A pushrod moves each control surface of a drone through a lever that stands out below it. Design that lever; the same one fits ailerons and tail surfaces, 600 a year.

Datum: the upper skin's underside, measured downward.
- An M3 x 8 screw comes through the upper skin and a washer, and enters the lever by about 5 mm.
- The lower skin's inner face is 11 to 14 mm down, depending on the surface. The lever passes through it and is bonded there.
- The rod's ball link pivots 30 mm down, on an M2.5 x 8 screw. The ball is 5 mm wide, in an eye 8.8 mm across, and its centre runs 4.5 mm to one side of the lever's axis.
- The rod pulls or pushes with up to 60 N, across the lever.
- The link must swing freely past the lever's end.
- Rain and frost.

Held at both skins, the lever can be a plain round pin, and a round hole in the lower skin is easy to drill. I turn it from 6061 bar, 8 mm across and 34 mm long.

The worst bending is at the thinner surface: 60 N x 19 mm = 1,140 N mm on a section modulus of 50 mm³, or 23 MPa. The M3 thread ends 9 mm down, above that point, so the section there is solid.

Two flats reduce the last 10 mm to a 4 mm blade. Its face lies 2 mm from the axis, exactly where the ball's side comes. The M2.5 screw passes the ball and has 3 mm left for the blade's thread. The flats begin 6 mm above the pivot, which leaves the link's 4.4 mm radius room to swing.

Both ends are chamfered 0.4 mm, and the lever is anodised.

The part in CadQuery (millimetres):

```python
"""Horn."""

import cadquery as cq

HORN_D = 8
HORN_LENGTH = 34
HORN_FLATS = 4
HORN_PIVOT = 30

HORN_SHOULDER, HORN_THREAD = HORN_PIVOT - 6, 9


def make_horn():
    """Hangs from a control surface's upper skin, and is bonded in the lower one."""
    horn = (
        cq.Workplane("XY")
        .circle(HORN_D / 2)
        .extrude(-HORN_LENGTH)
        .edges("%CIRCLE")
        .chamfer(0.4)
        .faces(">Z")
        .workplane(origin=(0, 0, 0))
        .hole(3, HORN_THREAD)
    )
    flats = (
        cq.Workplane("XY", origin=(0, 0, -HORN_LENGTH))
        .pushPoints([(0, HORN_FLATS / 2 + 2.5), (0, -HORN_FLATS / 2 - 2.5)])
        .rect(18, 5)
        .extrude(HORN_LENGTH - HORN_SHOULDER)
    )
    pivot = cq.Workplane("XZ", origin=(0, 0, -HORN_PIVOT)).circle(2.5 / 2).extrude(5, both=True)
    return horn.cut(flats).cut(pivot)


result = make_horn()
```
